- Keeps plates from sliding on a moving tray; lifted out by hand for washing.
- Lies in a tray well: 192.5 mm radius at its floor, with a flat side 181.5 mm from the centre and large round corners there.
- The well's floor has four open pockets, 11 mm across, at (±55, −105) and (±55, 95) from the centre. The mat must bridge them.
- Finger notches in the tray's rim come down to 1.5 mm above the well's floor; the mat's body should not block them.
- Load: 10 kg of wet or hot crockery. Worst case is a stop at 1.6 m/s² on a 5° ramp.
- Food contact through spills, hot water, detergent.
- 6,000 a year.

Stopping on the ramp asks for a friction of 1.6 / 9.81 + 0.09 = 0.25 between plate and mat. Silicone should give that dry, and it bears hot plates and washing. Wet grip has to be tested.

The mat is pressed in one piece. Its body is 1.5 mm thick, level with the finger notches, and soft enough to peel out by hand. Ridges 0.8 mm high and 4 mm wide, at a pitch of 9 mm, carry the plate, so a film of water can drain into the grooves instead of floating it. They run in three sets of arcs.

The outline stands 2 mm inside the well's wall: it drops in easily and has little room to creep. Nothing fastens it. The underside is flat, and 1.5 mm of silicone easily spans the 11 mm pockets.

The part in CadQuery (millimetres):

```python
"""Tray mat."""

import math
import cadquery as cq

WALL = 3  # the tray's wall
DRAFT = 1
TRAY_R = 196
TRAY_FRONT = -185  # the tray's flat side, toward -y
MAT_T, RIDGE_H, RIDGE_W, RIDGE_PITCH = 1.5, 0.8, 4, 9
RIPPLES = [((-155, 145), 160), ((-215, -140), 222), ((100, -45), 262)]  # centre and reach; each lies under those before it


def tray_outline(inset):
    radius, front, corner = TRAY_R - inset, TRAY_FRONT + inset, 60 - inset
    # centre of the right corner's arc, and where that arc meets the big one
    cy = front + corner
    cx = math.sqrt((radius - corner) ** 2 - cy**2)
    k = radius / (radius - corner)
    return (
        cq.Workplane("XY")
        .moveTo(-cx, front)
        .lineTo(cx, front)
        .tangentArcPoint((k * cx, k * cy), relative=False)
        .threePointArc((0, radius), (-k * cx, k * cy))
        .tangentArcPoint((-cx, front), relative=False)
        .close()
    )


def make_tray_mat():
    """A non-slip mat, ribbed with three sets of ripples."""
    mat = tray_outline(WALL + 2.5).extrude(MAT_T, taper=2 * DRAFT)
    for k, (centre, reach) in enumerate(RIPPLES):
        rings = [
            cq.Workplane("XY", origin=(*centre, MAT_T))
            .circle(r)
            .circle(r - RIDGE_W)
            .extrude(RIDGE_H)
            .val()
            for r in range(reach, 8, -RIDGE_PITCH)
        ]
        area = tray_outline(WALL + 5).extrude(2 * MAT_T)
        for over, radius in RIPPLES[:k]:
            area = area.cut(
                cq.Workplane("XY", origin=(*over, 0)).circle(radius + 2).extrude(2 * MAT_T)
            )
        ridges = (
            area.intersect(cq.Compound.makeCompound(rings))
            .solids()
            .filter(lambda s: s.Volume() > 40 * RIDGE_H)
        )
        mat = mat.union(ridges)
    return mat


result = make_tray_mat()
```
